A thin bronze clip holds the end of a fuse link. Warm bronze slowly loses its force, so a second piece must press the clip's two jaws together from outside.

Datum: the centre of the clip's underside, with the link's axis 29.5 mm above it.

- It lies under the clip, held by the same two M4 screws, 9 mm apart along the link.
- The clip is 18 mm wide along the link. Across the link its flat floor is 23.9 mm, ending in bends of 2.2 mm outside radius.
- It bears on the back of each jaw, 13.1 mm from the link's axis and about 1 mm above it.
- Each jaw moves outward by up to 2.6 mm whenever a link goes in or out.
- Indoor air up to 40 °C, plus slight warming.
- 40,000 a year.

What counts is force that lasts, so the material is stainless spring steel 301, 0.5 mm thick, stamped and formed.

The floor nests round the clip's with 0.25 mm of play a side, and its bends have the clip's own 2.2 mm outside radius as their inside radius. From there each leg leans out by 1.5°, clear of the clip, then leans in by 15° at a toe. Only the toe's edge touches the jaw, so the point of pressure stays known.

The shape is the one it takes with a link in place; forming must bend the legs further in to give preload. With 0.7 mm of preload and 2.6 mm of jaw travel, a straight leg 28.6 mm high sees 1.5 x 193,000 x 0.5 x 3.3 / 28.6² = 584 MPa, which hard 301 stands.

Two 4.5 mm holes take the screws, and the width matches the clip's 18 mm.

The model, in OpenSCAD:

```openscad
// Backing spring. z = 0 is its own underside, 0.5 mm below the clip's; the link runs along x.

$fn = 96;

M4_HOLE = 4.5;
CLIP_W = 18;
CLIP_T = 0.6;
CLIP_R = 1.6;
SCREW_PITCH = 9;  // two screws keep the clip from turning
AXIS_H = 29.5;  // from the clip's underside to the link's axis
LEG_LEAN = 35;  // degrees
WRAP_BELOW = 42;
EAR_FLAT = 5.5;
SPRING_T = 0.5;
NEST_PLAY = 0.25;
SPRING_SPLAY = 1.5;  // degrees: leg outward
SPRING_TOE = 15;  // toe inward
SPRING_TOUCH = 5;  // contact above the axis
LINK_D = 25;
eps = 0.1;

function direction(a) = [cos(a), sin(a)];
function left(a) = [-sin(a), cos(a)];
function reverse(list) = [for (i = [len(list) - 1 : -1 : 0]) list[i]];

// Stations [point, heading] along one fold, from the end of its flat to the end of its bend.
function fold_line(from, fold, t) =
    let (
        heading = from[1],
        at = from[0] + fold[0] * direction(heading),
        angle = fold[1],
        r = sign(angle) * (fold[2] + t / 2),
        n = ceil(abs(angle) * $fn / 360)
    )
    angle == 0
        ? [[at, heading]]
        : [for (i = [0 : n])
            let (a = heading + angle * i / n)
            [at + r * (left(heading) - left(a)), a]];

function fold_lines(folds, t, from, i = 0) =
    i == len(folds)
        ? []
        : let (line = fold_line(from, folds[i], t))
          concat(line, fold_lines(folds, t, line[len(line) - 1], i + 1));

// Half of a bent strip, from the middle of its floor. A fold is [flat, bend angle, inside radius].
function centre_line(folds, t) =
    let (start = [[0, t / 2], 0])
    concat([start], fold_lines(folds, t, start));

function line_end(folds, t) =
    let (line = centre_line(folds, t))
    line[len(line) - 1][0];

// The clip's floor has the length that centres the jaw on the link.
function clip_floor() =
    let (
        widest = line_end([
            [1, 90 + LEG_LEAN, CLIP_R],
            [1, -LEG_LEAN - WRAP_BELOW, CLIP_R],
            [EAR_FLAT, WRAP_BELOW, LINK_D / 2]
        ], CLIP_T),
        rise = AXIS_H - widest[1]
    )
    1 + (LINK_D + CLIP_T) / 2 - widest[0] + rise * tan(LEG_LEAN);

// The floor nests round the clip's, and the toe's edge bears on the back of the jaw.
function spring_folds() =
    let (
        r = CLIP_R + CLIP_T,
        knee = SPRING_SPLAY + SPRING_TOE,
        root = [clip_floor() + NEST_PLAY, 90 - SPRING_SPLAY, r],
        normal = direction(SPRING_TOE),
        along = left(SPRING_TOE),
        touch = [0, SPRING_T + AXIS_H]
            + (LINK_D / 2 + CLIP_T) * direction(SPRING_TOUCH)
            + normal * SPRING_T / 2,
        leg = 1 + (touch - line_end([root, [1, knee, r]], SPRING_T)) * normal / sin(knee),
        reach = (touch - line_end([root, [leg, knee, r]], SPRING_T)) * along
    )
    [root, [leg, knee, r], [reach, 0, 0]];

// A strip with its floor on z = 0, folded alike on both sides.
module bent_strip(folds, t, width) {
    line = centre_line(folds, t);
    outside = [for (s = line) s[0] - left(s[1]) * t / 2];
    inside = [for (s = line) s[0] + left(s[1]) * t / 2];
    // the outline closes across the middle of the floor
    half = concat(
        [for (i = [1 : len(line) - 1]) outside[i]],
        [for (i = [len(line) - 1 : -1 : 1]) inside[i]]
    );
    rotate([90, 0, 90])
        linear_extrude(width, center = true)
            polygon(concat(half, [for (p = reverse(half)) [-p[0], p[1]]]));
}

SPRING_FOLDS = spring_folds();

difference() {
    bent_strip(SPRING_FOLDS, SPRING_T, CLIP_W);
    for (x = [-SCREW_PITCH / 2, SCREW_PITCH / 2])
        translate([x, 0, -eps])
            cylinder(d = M4_HOLE, h = SPRING_T + 2 * eps);
}
```
